This sheet builds up the core that carries a servo motor's magnets, 80 mm long.

- Shaft: 32.04 mm across, with a 10 mm wide key that stands 3 mm above it, on the +y side.
- Magnets: two rows of eight along the core. Each has a curved seat of 24.5 mm radius, spans 42 degrees and is 1.3 mm thick at its edges. They are glued, and must be placed without a fixture.
- The two rows must stand 7.5 degrees apart on the same straight key. One kind of sheet should serve both.
- The keyed parts leave the rotor about 100 g mm light on the key's side. The core should cancel that.
- Torque 28.7 N m at peak, speed up to 5000 rpm.
- 3,000 motors a year.

I stamp the sheet from 0.5 mm M400-50A. It is 49 mm across, to match the magnets' seats, with a 32 mm bore that presses on the shaft by 0.04 mm.

The keyway stands 3.75 degrees off the middle of a pole. Half the sheets go on turned over and lean the other way, which sets the rows 7.5 degrees apart with one die. Near a pole's middle the core also carries the least flux round the shaft, so the 3.3 mm deep keyway costs little there.

Eight ribs, 1 mm wide and 0.8 mm high, place the magnets. The 3 degrees between magnets are 1.28 mm at the seat, which leaves 0.14 mm of play on each side.

A 3.2 mm hole lies 20 mm from the axis, opposite the key. Through the whole core it removes about 4.9 g, or 99 g mm, and so balances the keyways.

The part in build123d (millimetres):

```python
"""Rotor lamination. The keyway is at +y, half the rows' skew off a pole: a stack that is turned over leans the other way."""

from build123d import *

SHEET_T = 0.5
SHEETS = 160
STACK_AT, STACK_L = 38, SHEETS * SHEET_T
POLES, ROW_SKEW = 8, 7.5
CORE_D = 49
CORE_BORE = 32
CORE_RIB_W = 1
CORE_RIB_H = 0.8
COUNTERPOISE_D, COUNTERPOISE_SPOT = 3.2, (0, -20)  # a hole through the core opposite the keys, for the steel that their keyways lack
CORE_KEY = (10, 8, 70, 5, STACK_AT + STACK_L / 2, CORE_BORE)
KEYWAY_DEPTH, KEY_PLAY = 3.3, 0.05  # in hubs

with BuildPart() as sheet:
    with BuildSketch():
        Circle(CORE_D / 2)
        with PolarLocations(CORE_D / 2, POLES, 180 / POLES + ROW_SKEW / 2):
            RectangleRounded(2 * CORE_RIB_H, CORE_RIB_W, 0.3)
        Circle(CORE_BORE / 2, mode=Mode.SUBTRACT)
        with Locations((0, CORE_BORE / 2)):
            RectangleRounded(CORE_KEY[0] + KEY_PLAY, 2 * KEYWAY_DEPTH, 0.3, mode=Mode.SUBTRACT)
        with Locations(COUNTERPOISE_SPOT):
            Circle(COUNTERPOISE_D / 2, mode=Mode.SUBTRACT)
    extrude(amount=SHEET_T)

result = sheet.part
```
